A pole-top switch hangs from a timber crossarm, and I need the piece between them. Datum is the axis of the M12 bolt that joins the two, at the top face of the switch's tongue; x points away from the crossarm.

The tongue is 44 mm wide and 8 mm thick, lies below the datum plane and ends square at x = −23. It must not turn about the bolt. The crossarm's vertical face is at x = −114.5. It is 125 mm deep, centred on the datum height, and 90 mm thick. An M12 earthing stud must be among the fixings in the timber, with room for a nut and a 24 mm washer on each fixing.

The switch weighs 75 N, taken at x = 195. A worker's stick pulls it away from the crossarm with up to 200 N, 40 mm above the datum. Expect rain, frost and decades of service. We'll build 20,000 a year.

The bracket is a short cantilever with a plate at one end and a seat at the other. Ductile iron, sand-cast and galvanised, puts the depth where the bending is.

A 44 mm flange carries a 17 mm wide rib on top, and together they deepen towards the plate. At the end of the seat, 24 mm behind the bolt, the moment is 75 × 219 + 200 × 40 = 24 Nm. The section there has about 800 mm³, so the stress is about 30 MPa.

The seat is milled flat and ends in a step at x = −24, 1 mm from the tongue's square end, which stops the switch turning on its single bolt.

The plate is 100 × 112 mm, within the crossarm's depth. Four 13.5 mm holes at 54 × 62 mm take three screws and the earthing stud, each with a 26 mm spot-face for its washer. Draft leaves the plate's back about 1 mm shallower at its side edges, which the timber has to take up.

The model, in FreeCAD:

```python
"""Bracket."""

import math

import FreeCAD as App
import Part
from FreeCAD import Vector

TONGUE_T = 8
TONGUE_W = 44
TONGUE_LAP = 23
DRAFT = 1.5  # of the sand castings' walls
PLATE_X, PLATE_T, PLATE_W, PLATE_H, PLATE_DRAFT = -105.5, 9, 100, 112, 1.2  # from the swivel bolt
PLATE_HOLES = [(y, z) for z in (31, -31) for y in (-27, 27)]  # for M12 fasteners in the crossarm
PLATE_SEAT, RIB_SEAT, M12_SPOT, LAP_W = PLATE_X - 2.5, 10, 26, 38
FLANGE = [(-110, -12), (-97, -16, 10), (-62, -TONGUE_T, 20), (-20, -TONGUE_T), (-20, 0), (-63, 0, 20), (-97, -8, 10), (-110, -3)]
RIB = [(-110, -6), (-97, -11), (-62, -3), (-20, -3), (-20, 10), (-62, 10, 40), (-110, 19)]
RIB_W = 17
LAP = [(-30, -1.5), (17, -1.5), (17, 7, 2), (14, 11.5, 2), (-30, 11.5, 3)]
M12_CLEAR = 13.5


def outline(corners, y=0, inset=0):
    """The points at y of each corner (x, z), or (x, z, radius), moved inwards by inset: one if sharp, three if round."""
    points = [Vector(c[0], y, c[1]) for c in corners]
    runs = []
    for i, corner in enumerate(corners):
        before = (points[i] - points[i - 1]).normalize()
        after = (points[(i + 1) % len(points)] - points[i]).normalize()
        turn = after.cross(before).y  # positive at convex corners
        inwards = after - before
        tip = points[i] + inwards * (inset / turn)
        if len(corner) == 3:
            radius = corner[2] - math.copysign(inset, turn)
            length = radius * (1 - before.dot(after)) / abs(turn)
            centre = tip + inwards * (radius / abs(turn))
            middle = centre - inwards * (radius / inwards.Length)
            runs.append([tip - before * length, middle, tip + after * length])
        else:
            runs.append([tip])
    return runs


def profile(runs):
    """A face within the outline."""
    edges = []
    for i, run in enumerate(runs):
        if len(run) == 3:
            edges.append(Part.Arc(*run).toShape())
        edges.append(Part.LineSegment(run[-1], runs[(i + 1) % len(runs)][0]).toShape())
    return Part.Face(Part.Wire(edges))


def drafted(corners, width, draft):
    """Extrudes an outline to both sides of the parting, with draft."""
    inner = outline(corners)
    outer = outline(corners, width / 2, width / 2 * math.tan(math.radians(draft)))
    faces = [profile(inner), profile(outer)]
    for i, (a, b) in enumerate(zip(inner, outer)):
        if len(a) == 3:  # a round corner's wall is part of a cone
            arc = Part.Arc(*a).toShape()
            angle = math.degrees(arc.LastParameter - arc.FirstParameter)
            side = Part.LineSegment(a[0], b[0]).toShape()
            faces.append(side.revolve(arc.Curve.Center, arc.Curve.Axis, angle))
        following = (i + 1) % len(inner)
        wall = [a[-1], inner[following][0], outer[following][0], b[-1], a[-1]]
        faces.append(Part.Face(Part.makePolygon(wall)))
    half = Part.makeSolid(Part.makeShell(faces))
    return half.fuse(half.mirror(Vector(0, 0, 0), Vector(0, 1, 0))).removeSplitter()


bracket = drafted(FLANGE, TONGUE_W, DRAFT).fuse(drafted(RIB, RIB_W, DRAFT)).removeSplitter()
# where the rib's sides meet the top of the flange
rib_foot = [e for e in bracket.Edges if abs(abs(e.CenterOfMass.y) - RIB_W / 2) < 0.01 and e.CenterOfMass.z < 0]
bracket = bracket.makeFillet(2, rib_foot)
bracket = bracket.fuse(drafted(LAP, LAP_W, DRAFT)).removeSplitter()

back = PLATE_X - PLATE_T
plate = drafted([(back, -PLATE_H / 2), (PLATE_X, -PLATE_H / 2), (PLATE_X, PLATE_H / 2), (back, PLATE_H / 2)], PLATE_W, PLATE_DRAFT)
plate = plate.makeFillet(8, [e for e in plate.Edges if abs(e.CenterOfMass.y) > TONGUE_W and e.BoundBox.XLength > PLATE_T / 2])
bracket = bracket.fuse(plate).removeSplitter()

swell = Part.makeCone(17, 7, 20)  # the rib swells into the plate
swell.Placement = App.Placement(Vector(PLATE_X - 1, 0, 2), App.Rotation(Vector(0, 1, 0), Vector(0, 0, 1), Vector(1, 0, 0)))
bracket = bracket.fuse(swell).removeSplitter()

# the tongue's seat, whose step keeps the switch from turning
bracket = bracket.cut(Part.makeBox(50, 60, 10, Vector(-TONGUE_LAP - 1, -30, -10)))

seats = [(Vector(0, 0, RIB_SEAT), Vector(0, 0, 1))]
seats += [(Vector(PLATE_SEAT, y, z), Vector(1, 0, 0)) for y, z in PLATE_HOLES]
for seat, axis in seats:
    spot = Part.makeCylinder(M12_SPOT / 2, 3, seat, axis)
    spot.rotate(seat, axis, 90)  # keeps its seam off the parting
    bracket = bracket.cut(spot)
    bracket = bracket.cut(Part.makeCylinder(M12_CLEAR / 2, RIB_SEAT + 1, seat, axis * -1))

result = bracket.removeSplitter()
Part.show(result)
```
